Please design the tray that carries the battery under a small indoor rover, and comes out with it for service. We need 1,000 a year.

Datum: the rover's centreline, and the lower edge of its two side walls. The walls' inner faces are 141.2 mm apart. Each has two 4.5 mm holes, 49 mm apart and 9 mm above that edge, reached from outside only. The tray's underside is level with the edge.

The pack weighs 0.3 kg and measures 68 mm across the rover, 55 mm along it and 37 mm high. Its lower edges at front and rear are rounded to 9 mm. On its front a plug, 15.6 mm wide and on the centreline, starts 15.9 mm above the pack's base. A strap over the pack needs an M3 thread 45 mm to each side of the centreline. In a crash the pack pushes forwards or backwards with 10 N.

The tray spans two walls and needs upturned sides to screw to, so it is one piece of 1.9 mm 5052-H32, laser-cut with four bends. It is 140.6 mm wide, which leaves 0.3 mm a side to slide in. Each side's bend can land about 0.2 mm out, so a tray may come out 141 mm wide, and that still goes in. With only 0.1 mm a side it could come out 141.4 mm wide, 0.2 mm more than the gap. The M4 screws draw walls and flanges together.

The side flanges are 16 mm high. The M4 clinch nuts sit at 9 mm, so their 7.9 mm bodies clear the bend, which ends at 3.8 mm. Two more clinch nuts, M3, take the strap.

A 30 mm wide lip at front and rear stops the pack, with 0.5 mm of play at each end. Its height is boxed in: below 9 mm it would meet only the pack's rounding, and above 15.9 mm it would foul the plug. It stands 14.1 mm above the tray's surface. The 10 N push bends it at about 8 MPa. Notches beside the lips keep their bends apart from the rest of the floor.

The model, in CadQuery:

```python
"""Floor. The battery's tray, screwed between the chassis sides"""

import cadquery as cq

SHEET = 1.9
BEND = 2 * SHEET  # outside radius, on an inside radius of one thickness
M3 = 3
M4 = 4
CLINCH_HOLE = {M3: 4.2, M4: 5.4}
SIDES = (1, -1)
HALF_WIDTH = 72.5
FLOOR_LENGTH, FLOOR_FLANGE, FLOOR_SCREW_PITCH, FLOOR_SCREW_Z = 74, 16, 49, 9
FLOOR_LIP, FLOOR_PLAY = 30, 0.3  # the lips stand fore and aft of the battery; the play, on each side, is for the scatter of the side bends
BATTERY = (68, 55, 37)
STRAP_SCREW_X = 45
WALL_X = HALF_WIDTH - SHEET


def channel(plane, half, length):
    """A sheet bent up at both ends, half to each outside face."""
    return (
        cq.Workplane(plane)
        .moveTo(-half, FLOOR_FLANGE)
        .lineTo(-half, BEND)
        .tangentArcPoint((-half + BEND, 0), relative=False)
        .lineTo(half - BEND, 0)
        .tangentArcPoint((half, BEND), relative=False)
        .lineTo(half, FLOOR_FLANGE)
        .lineTo(half - SHEET, FLOOR_FLANGE)
        .lineTo(half - SHEET, BEND)
        .tangentArcPoint((half - BEND, SHEET), relative=False)
        .lineTo(-half + BEND, SHEET)
        .tangentArcPoint((-half + SHEET, BEND), relative=False)
        .lineTo(-half + SHEET, FLOOR_FLANGE)
        .close()
        .extrude(length / 2, both=True)
    )


half, lip = WALL_X - FLOOR_PLAY, BATTERY[1] / 2 + SHEET + 0.5

notches = (
    cq.Workplane("XY")
    .pushPoints([(0, side * (lip - BEND - 1 + FLOOR_LENGTH / 2)) for side in SIDES])
    .rect(FLOOR_LIP + 4, FLOOR_LENGTH)
    .extrude(SHEET)
)
side_holes = (
    cq.Workplane("YZ")
    .pushPoints([(side * FLOOR_SCREW_PITCH / 2, FLOOR_SCREW_Z) for side in SIDES])
    .circle(CLINCH_HOLE[M4] / 2)
    .extrude(HALF_WIDTH, both=True)
)
strap_holes = (
    cq.Workplane("XY")
    .pushPoints([(side * STRAP_SCREW_X, 0) for side in SIDES])
    .circle(CLINCH_HOLE[M3] / 2)
    .extrude(SHEET, both=True)
)

floor = (
    channel("XZ", half, FLOOR_LENGTH)
    .cut(notches)
    .union(channel("YZ", lip, FLOOR_LIP))
    .cut(side_holes)
    .cut(strap_holes)
)

result = floor
```
